This is the moving half of a drone arm's joint, which folds down 90 degrees by hand; in flight a rotor 397 mm further out lifts 137 N and presses the joint shut. From the joint's face (x outward) and the tube's axis (z up), it holds a 34.8 mm tube whose end is at x = 10 and whose 3.1 mm locating hole is on top at x = 50, turns on a 6 mm pin at x = 0, z = -29 between fork faces 10.5 mm apart, one with a sleeve standing 0.5 mm proud, with a 1 mm friction washer on each side, and stops at 90 degrees against the fixed half's underside, which lies at z = -20.5. A 9.8 mm wide hook catches a 4 mm pin at x = 28, z = 29, a 3 mm safety pin crosses at x = 20.5, z = 29, leads with a 15.6 × 8.2 mm plug pass through the middle, and 1,200 are needed a year.

Lift gives 137 × 0.397 = 54 N m. The farther the contact is from the pivot, the smaller the force, so the face touches only above z = 14 and is cut back 0.25 mm below. At 43 mm or more from the pivot the pad carries at most 1.27 kN. The pin bears the same on an 8 mm tongue: 1,270/(6 × 8) = 26 MPa.

The half is milled from a 6061 extrusion with a 30 mm way for the leads, a rib above and below, and side ears. The lower rib becomes the tongue, with a heel that lands on the other half at 90 degrees. The upper rib becomes two 5 mm cheeks, 10 mm apart, for the hook and both pins.

The tube's socket is 34.85 mm, slit on both sides for 28 mm; an M3 screw in each ear pinches it evenly, and a third locates the tube. The lead way is chamfered 1.5 mm at the joint, where the leads bend.

The model, in build123d:

```python
"""Outer hinge."""

from build123d import *

FOLD_R = 408  # centre to the fold joint
CLEAR = {3: 3.4, 4: 4.5, 5: 5.5}  # clearance holes
LEAD_IN = 0.5  # chamfer on what is pushed together
INNER_TO = 400
OUTER_FROM = 418
SIZED_D = 34.8  # the end of each tube is turned to fit its half of the fold joint
TUBE_FLOAT = 0.5
HINGE_D, HINGE_BORE, HINGE_WAY, WAY_CHAMFER = 40, SIZED_D + 0.05, 30, 1.5
HINGE_IN, HINGE_OUT = 48, 58
RIB_W, RIB_H = 20, 41.5  # the extrusion's upright ribs, from which the lugs are milled
EAR_Y, EAR_H, EAR_L, EAR_ROOT_R, PINCH_Y, PINCH_FROM = 27, 12, 15, 4.5, 23, 8
FLANK_Y, FLANK_H, BAND_Y, BAND_L = 20, 20, 22, 6  # flat sides, with a raised band at the joint
PAD_Z, RELIEF = 14, 0.25  # the halves meet above this height only, far from the pivot
SLIT_W, SLIT_L = 1.2, 28
LATCH_GAP = 10
TONGUE_W = 8
PIVOT_Z = -29
PIVOT_D = 6
LUG_R = 8
LATCH_X = -7
LATCH_Z = 29
LATCH_PIN_D = 4
CATCH_X = 28
SEAT_Z = 23
SAFETY_X = 20.5
SAFETY_SEAT_D = 3.1


def outline(corners, plane=Plane.XY):
    """A sketch through corners (x, y) or (x, y, radius)."""
    with BuildSketch() as shape:
        with BuildLine():
            Polyline(*[c[:2] for c in corners], close=True)
        make_face()
        for c in corners:
            if len(c) > 2 and c[2]:
                fillet(shape.vertices().sort_by_distance((c[0], c[1], 0))[0], c[2])
    face = shape.sketch.face()
    return plane * (face if face.normal_at().Z > 0 else -face)


UP = (Align.CENTER, Align.CENTER, Align.MIN)
DOWN = (Align.CENTER, Align.CENTER, Align.MAX)


def hinge_section():
    """The extrusion that both halves of a fold joint are cut from, across the arm."""
    with BuildSketch() as section:
        Circle(HINGE_D / 2)
        Rectangle(RIB_W, 2 * RIB_H)
        Rectangle(2 * EAR_Y, EAR_H)
        Rectangle(2 * BAND_Y, FLANK_H)
        fillet(section.vertices(), 0.8)
        Circle(HINGE_WAY / 2, mode=Mode.SUBTRACT)
    return section.sketch


LAND = HINGE_D / 2 + 0.5  # what is left of a rib where it is milled away
BELLY, LUG_FLAT = PIVOT_Z + LUG_R + 0.5, PIVOT_Z + LUG_R - 0.5
INNER_TOP = [(-HINGE_IN - 1, LAND), (-31, LAND, 5), (-27, SEAT_Z), (-15, SEAT_Z, 4.5), (-12, 35, 4), (0, 35, 3)]
INNER_FORK = [(LUG_R, PIVOT_Z + LUG_R, LUG_R - 0.01), (LUG_R, PIVOT_Z - LUG_R, LUG_R - 0.01), (-7, PIVOT_Z - LUG_R, 6), (-19, BELLY, 4.5), (-HINGE_IN - 1, BELLY)]
OUTER_TOP = [(HINGE_OUT + 1, LAND), (42, LAND, 4.5), (40, 34, 3), (18, 34, 4), (6, LAND, 5), (0, LAND)]
HEEL_X = PIVOT_Z - BELLY  # this face lands on the inner half's belly when the arm is folded
TONGUE = [(-LUG_R, PIVOT_Z + LUG_R, LUG_R - 0.01), (-LUG_R, PIVOT_Z - 3), (HEEL_X, PIVOT_Z - 5), (HEEL_X, PIVOT_Z - 12, 1), (2, PIVOT_Z - 12, 4), (17, BELLY, 4.5), (HINGE_OUT + 1, BELLY)]
HALVES = {  # inner and outer: length, floor of the tube's socket, the latch's pin, the floor between its cheeks, and the side view
    -1: (HINGE_IN, FOLD_R - INNER_TO - TUBE_FLOAT, LATCH_X, SEAT_Z, [*INNER_TOP, (0, PIVOT_Z + LUG_R), *INNER_FORK]),
    1: (HINGE_OUT, OUTER_FROM - FOLD_R - TUBE_FLOAT, CATCH_X, LAND, [*OUTER_TOP, (0, PIVOT_Z + LUG_R), *TONGUE])}


def hinge_half(side):
    """What both halves share."""
    length, socket, pin_x, floor, profile = HALVES[side]
    with BuildPart() as half:
        extrude(Plane.YZ.offset(-side * (LUG_R + 1)) * hinge_section(), amount=length + LUG_R + 1, dir=(side, 0, 0))
        extrude(outline(profile, Plane.XZ), amount=EAR_Y + 1, both=True, mode=Mode.INTERSECT)
        for s in (-1, 1):  # the side ribs remain only as pinch ears, and as the band at the joint
            band, ear, out = side * BAND_L, side * (length - EAR_L), s * (EAR_Y + 1)
            extrude(outline([(band, s * FLANK_Y, EAR_ROOT_R), (ear, s * FLANK_Y, EAR_ROOT_R), (ear, out), (band, out)]), amount=FLANK_H, both=True, mode=Mode.SUBTRACT)
            extrude(outline([(-side, s * BAND_Y), (2 * band, s * BAND_Y), (2 * band, out), (-side, out)]), amount=FLANK_H, both=True, mode=Mode.SUBTRACT)
            with Locations(*[(side * length, s * (FLANK_Y + 5), e * (EAR_H + FLANK_H) / 2) for e in (-1, 1)]):
                Box(2 * (EAR_L + EAR_ROOT_R), 10, FLANK_H, mode=Mode.SUBTRACT)
        with Locations(Location((side * length, 0, 0), (0, side * 90, 0))):
            CounterSinkHole(HINGE_BORE / 2, HINGE_BORE / 2 + LEAD_IN, length - socket, 90)
        with Locations(Rot(0, side * 90, 0)):  # the leads bend over this edge as the arm folds
            Cone(HINGE_WAY / 2 + WAY_CHAMFER, HINGE_WAY / 2, WAY_CHAMFER, align=UP, mode=Mode.SUBTRACT)
        with Locations((side * length, 0, 0)):
            Box(2 * SLIT_L, 2 * EAR_Y, SLIT_W, mode=Mode.SUBTRACT)
        with Locations(*[(side * (length - PINCH_FROM), s * PINCH_Y, 0) for s in (-1, 1)]):
            Cylinder(CLEAR[3] / 2, EAR_H, align=UP, mode=Mode.SUBTRACT)
            Cylinder(1.5, EAR_H, align=DOWN, mode=Mode.SUBTRACT)  # M3
        with Locations((side * (length - PINCH_FROM), 0, 0)):
            Cylinder(1.5, LAND, align=UP, mode=Mode.SUBTRACT)  # M3, locating screw
        with Locations(Location((0, 0, PIVOT_Z), (90, 0, 0))):
            Cylinder(PIVOT_D / 2 + 0.025, RIB_W, mode=Mode.SUBTRACT)
        with Locations(Location((pin_x, 0, LATCH_Z), (90, 0, 0))):
            Cylinder(LATCH_PIN_D / 2 + 0.025, RIB_W, align=UP, mode=Mode.SUBTRACT)
            Cylinder(1.5, RIB_W, align=DOWN, mode=Mode.SUBTRACT)  # M3
        with Locations((-side * LUG_R, 0, LUG_FLAT)):
            Box(2 * LUG_R, RIB_W, LUG_R, align=UP, mode=Mode.SUBTRACT)
        with Locations((0, 0, LUG_FLAT)):
            Box(2 * RELIEF, 2 * EAR_Y, PAD_Z - LUG_FLAT, align=UP, mode=Mode.SUBTRACT)
        with Locations((0, 0, floor)):
            Box(2 * length, LATCH_GAP, RIB_H, align=UP, mode=Mode.SUBTRACT)  # between the latch's cheeks
    return half.part


with BuildPart() as half:
    add(hinge_half(1))
    with Locations(*[(0, s * (TONGUE_W / 2 + 5), BELLY) for s in (-1, 1)]):
        Box(2 * HINGE_OUT, 10, RIB_H, align=DOWN, mode=Mode.SUBTRACT)
    with Locations(Location((SAFETY_X, 0, LATCH_Z), (90, 0, 0))):
        Cylinder(SAFETY_SEAT_D / 2, RIB_W, mode=Mode.SUBTRACT)

result = half.part
```
